This rail closes the top of a machine frame at each end. It joins the rear post to the portal post, whose facing sides are 512 mm apart. Both posts are 40 mm deep, and the rail has to be flush with them outside and inside.

The fan hood's end plate stands along the middle of its top face, 1,665 mm above the floor. A thin end panel lies against its outer face and is screwed to other members. Inside, a filter tub hangs 0.5 mm away, and a bead of sealant joins the tub's rim, 1 mm below the rail's top, to the rail. The rail may reach down to 1,615 mm, where a stiffening flange of the end panel ends.

Somebody may lean on it with 250 N. The frame is welded and then coated, and stands in a cleanroom. Two per machine, 80 a year.

Nothing is screwed to this rail, so it can stay plain: a 40 × 40 × 3 tube of S235, sawn square at 512 mm, with no holes. The posts set the 40 mm width. I keep the height the same, which makes it the frame's ordinary tube.

An angle would also carry the load, but its open side would collect dust beside the filter. The tube's rounded upper edge leaves a groove about 2 mm wide at the tub's rim for the sealant, its flat top takes the hood's end plate, and the welds to the posts close its ends.

Strength is no issue. Hinged at both ends, 250 N in the middle makes 32 N m. On a section of about 4,800 mm³ that is 7 MPa. The 3 mm wall is easy to weld to the posts. The welds are ground flush outside and inside, and at the rear post on top too: the hood and the end panel lie over them, and the tub hangs only 0.5 mm away. The portal post rises past the rail, so the top weld there lies in a corner. It is ground down to 1.5 mm, because the hood's end plate stops 2 mm short of that post. Powder coating follows with the whole frame.

The model, in FreeCAD:

```python
"""Top end rail."""

import FreeCAD as App
import Part
from FreeCAD import Vector

TUBE, TUBE_WALL, TUBE_CORNER = 40, 3, 4.5
END = 788  # the frame's end faces
NEAR_Y = (-END, -END + TUBE)
REAR_X, PORTAL_X = (-658, -618), (-106, -6)
REAR_BAY_X = (REAR_X[1], PORTAL_X[0])
TOP_Z = (1625, 1665)


def size(span):
    return span[1] - span[0]


def grown(span, by):
    return span[0] - by, span[1] + by


def slab(xs, ys, zs, corner):
    """A rectangle with round corners, extruded along X."""
    box = Part.makeBox(size(xs), size(ys), size(zs), Vector(xs[0], ys[0], zs[0]))
    return box.makeFillet(corner, [e for e in box.Edges if e.BoundBox.XLength > size(xs) / 2])


def tube(xs, ys, zs):
    outside = slab(xs, ys, zs, TUBE_CORNER)
    inside = slab(xs, grown(ys, -TUBE_WALL), grown(zs, -TUBE_WALL), TUBE_CORNER - TUBE_WALL)
    return outside.cut(inside)


result = tube(REAR_BAY_X, NEAR_Y, TOP_Z)
Part.show(result)
```
